Between a toy car's arm and its solar panel holder sits a short piece that tilts on the arm and lets the holder roll.

Take the arm's last pivot as datum. The arm offers a ring there, 8.4 mm across, on the far side of the middle plane. Its eye has two lands 4.9 mm apart and 2.9 mm deep, and a 5.8 mm bore behind them, 5.2 mm deep in all.

The holder's roll axis lies 15 mm further on, square to both the pivot axis and the arm. The holder grips a round bar of 4.4 mm with two pairs of snap jaws, each 3.8 mm long and centred 5.6 mm to either side. It has end stops 18.2 mm apart. Between the jaws 7.4 mm is free.

The holder and all that it carries weigh 15 g. Both motions are set by hand and must hold while the car drives. Yearly need: 100,000.

The neighbours call for a T: a peg at one end and a cross bar at the other. It is moulded in ABS and parted on the arm's middle plane, which also cuts the cross bar in half lengthwise, so all but the peg's low bead draws straight, and the bead strips from the mould.

The cross bar is 4.4 mm across and 18 mm long, which leaves 0.2 mm between the end stops. The stem is 6.2 mm thick and passes between the jaws with 0.6 mm on each side.

At the pivot a hollow 5.0 mm peg springs the arm's 4.9 mm lands apart, and a 5.1 mm bead clicks in behind them. The peg is cored out so that it gives a little as well. The full stem begins 4.5 mm from the pivot, clear of the arm's ring.

Slots of 3 mm in the stem and 1.5 mm in the bar keep the walls near 1.5 mm, so the round bar does not sink where the jaws grip.

CAD program (CadQuery, mm):

```python
"""Top joint."""

from math import radians, tan
import cadquery as cq

WALL = 1.4
DRAFT = 1.0
FINE_DRAFT = 0.6  # bores, ribs and deep walls
LEAD_IN = 0.3
TOP_L = 15
RING_D, RING_W, RING_NOTCH_W, RING_NOTCH_DEPTH = 8.4, 5.2, 3.6, 1.1
PEG_D, PEG_L, PEG_SEAT_L, PEG_HOLE_D, BOSS_BORE = 5, 4.5, 2.9, 1.8, 5.8
PEG_CORE_D = 3.2
PEG_CORE_END = -3.5
BEAD_D, BEAD_L = 5.1, 0.3  # a low bead behind the peg's tapered tip clicks over the lands, and strips from the mould
BAR_D, BAR_START, BAR_END_R = 7, 4.5, 2.8
SLOT_START = 6.2
STEM_D, STEM_SLOT_W = 6.2, 3
T_BAR_D, T_BAR_L, T_SLOT_W = 4.4, 18, 1.5
SIDES = (-1, 1)


def lean(height, angle=DRAFT):
    """How far a drafted wall leans in over a height."""
    return abs(height) * tan(radians(angle))


def post(d, z, angle=DRAFT):
    """A drafted round post, d across at z[0] and narrowing toward z[1]."""
    height = z[1] - z[0]
    cone = cq.Solid.makeCone(
        d / 2, d / 2 - lean(height, angle), abs(height), cq.Vector(0, 0, z[0]), cq.Vector(0, 0, height)
    )
    return cq.Workplane(obj=cone)


def rod(d, start, end):
    """A round bar along X."""
    plane = cq.Plane(origin=(start, 0, 0), xDir=(0, 0, -1), normal=(1, 0, 0))
    return cq.Workplane(plane).circle(d / 2).extrude(end - start)


def pivot_ring(floor):
    """Half of a lap joint, on the +Z side of the arm's middle plane, with two notches in its outer face."""
    top_x = RING_NOTCH_W / 2
    bottom_x = top_x - lean(RING_NOTCH_DEPTH, 5)
    bottom_z = RING_W - RING_NOTCH_DEPTH
    notch = (
        cq.Workplane("XZ", origin=(0, RING_D, 0))
        .polyline([(-top_x, RING_W), (-bottom_x, bottom_z), (bottom_x, bottom_z), (top_x, RING_W)])
        .close()
        .extrude(2 * RING_D)
    )
    return (
        post(RING_D, (0, RING_W))
        .faces(">Z")
        .edges()
        .fillet(0.25)
        .cut(notch)
        .cut(post(BOSS_BORE, (RING_W, floor)))
    )


def pivot_boss():
    """The hollow boss whose peg is pushed into the previous link's eye."""
    seat, bead = PEG_D / 2, BEAD_D / 2
    crest = -PEG_SEAT_L - (bead - seat)
    return (
        cq.Workplane("XZ")
        .polyline([
            (0, 0),
            (0, -PEG_L),
            (seat - LEAD_IN / 2, -PEG_L),
            (bead, crest - BEAD_L),
            (bead, crest),
            (seat, -PEG_SEAT_L),
            (seat, 0),
        ])
        .close()
        .revolve(360, (0, 0), (0, 1))
        .union(pivot_ring(WALL))
        .cut(post(PEG_CORE_D, (WALL, PEG_CORE_END), angle=FINE_DRAFT))
        .faces("<Z")
        .workplane(origin=(0, 0, 0))
        .hole(PEG_HOLE_D)
    )


def ring_room():
    """Keeps the neck out of its ring's bore."""
    return cq.Workplane("XY").circle((RING_D - WALL) / 2).extrude(RING_W)


def through_slot(width, length, centre, angle=0):
    """A slot along the pivots' direction, drafted from the middle plane both ways."""
    return (
        cq.Workplane("XY")
        .center(*centre)
        .slot2D(length, width, angle)
        .extrude(BAR_D / 2 + 0.1, taper=-DRAFT)
        .mirror("XY", union=True)
    )


t_bar = (
    cq.Workplane("XZ", origin=(TOP_L, T_BAR_L / 2, 0))
    .circle(T_BAR_D / 2)
    .extrude(T_BAR_L)
    .edges("%CIRCLE")
    .chamfer(LEAD_IN)
)

# The half of a round bar that runs on into its ring takes the place of the stem's upper half up to TOP_L / 2.
neck_room = cq.Workplane("XY").box(TOP_L, BAR_D, BAR_D, centered=(True, True, False))
neck = rod(STEM_D, 0, TOP_L / 2).intersect(neck_room)

slot_end = TOP_L - T_BAR_D / 2 - 0.6
top = (
    rod(STEM_D, BAR_START, TOP_L - 0.8)
    .edges("%CIRCLE")
    .fillet(BAR_END_R - 0.3)
    .cut(neck_room)
    .union(neck, clean=False)
    .union(t_bar, clean=False)
    .cut(ring_room(), clean=False)
    .cut(through_slot(STEM_SLOT_W, slot_end - SLOT_START, ((SLOT_START + slot_end) / 2, 0)))
)
for side in SIDES:
    top = top.cut(through_slot(T_SLOT_W, T_BAR_L / 2 - 2 * WALL, (TOP_L, side * T_BAR_L / 4), 90))

result = top.union(pivot_boss())
```
